Pairs of these fingers lift 19-litre water bottles by the neck, four pairs to a robot. The neck is 49 mm across and straight for 50 mm below a 55 mm crown; a full bottle weighs 20 kg, and stops double that. The neck's axis lies in the gripper's middle plane, 112 mm in front of its datum. With the bottle tipped level, the neck also pulls forward with up to 230 N. Each finger is screwed to a bought jaw, whose face stands 55 mm from that plane when fully closed and runs from 36 to 74 mm in front of the datum, with M6 threads at 44 and 66 mm. Behind the jaw is the gripper's body, which ends 35 mm in front of the datum and whose sides stand 54 mm from the plane. Jaws open 20 mm each and press with up to 750 N; they should meet the neck before their stroke ends. Splash water is usual. 16,000 are needed a year.

The crown should rest on the fingers, so that the weight doesn't depend on friction. Each finger is 44 mm high, fits under the crown, and has a hollow of 49 mm diameter that embraces about 100° of the neck and holds it against the forward pull. The crown's 3 mm overhang then bears on some 290 mm² for the pair: 1.4 MPa at double load.

The hollow's centre is set 1.5 mm beyond the middle plane, so the finger meets the neck that far before its stroke ends. Fully open, the finger's front stands 34 mm from the plane and clears the crown by 6.5 mm.

A 12 mm thick arm lies along the jaw, with two holes for M6 screws. Its rear end clears the side of the gripper's body by 1 mm when fully closed. The neck pushes the finger off the jaw, so the front screw hole is the weakest section: 750 N on a 46 mm lever gives 38 MPa there, and half the forward pull, 115 N on a 62.5 mm lever, brings it to 46 MPa. Aluminium 6061-T6 carries that easily and keeps the gripper light. The finger is milled from flat bar and left bare, since the alloy doesn't rust.

The part in CadQuery (millimetres):

```python
"""Gripper finger."""

import cadquery as cq

JAW_SIDE = 55
FINGER_THICK = 44
BOTTLE_AT = 112
BOTTLE_NECK = 49
OVERTRAVEL = 1.5
# a third number rounds that corner
FINGER_PLAN = [(15, JAW_SIDE), (82, JAW_SIDE, 7), (82, 14), (152, 14, 3), (152, 40, 3), (104, 67, 3), (15, 67)]
FINGER_BOLTS = [(44, 0), (66, 0)]
BOLT_CLEAR = 6.6  # M6
BOLT_GRIP = 12

finger = (
    cq.Workplane("XY")
    .polyline([p[:2] for p in FINGER_PLAN])
    .close()
    .extrude(FINGER_THICK / 2, both=True)
)
for x, y, radius in (p for p in FINGER_PLAN if len(p) > 2):
    finger = finger.edges(cq.selectors.NearestToPointSelector((x, y, 0))).fillet(radius)

bottle = (
    cq.Workplane("XY")
    .center(BOTTLE_AT, -OVERTRAVEL)
    .circle(BOTTLE_NECK / 2)
    .extrude(FINGER_THICK, both=True)
)
bolt_holes = (
    cq.Workplane("XZ", origin=(0, JAW_SIDE + BOLT_GRIP, 0))
    .pushPoints(FINGER_BOLTS)
    .circle(BOLT_CLEAR / 2)
    .extrude(BOLT_GRIP + 1)
)

result = finger.cut(bottle).cut(bolt_holes)
```
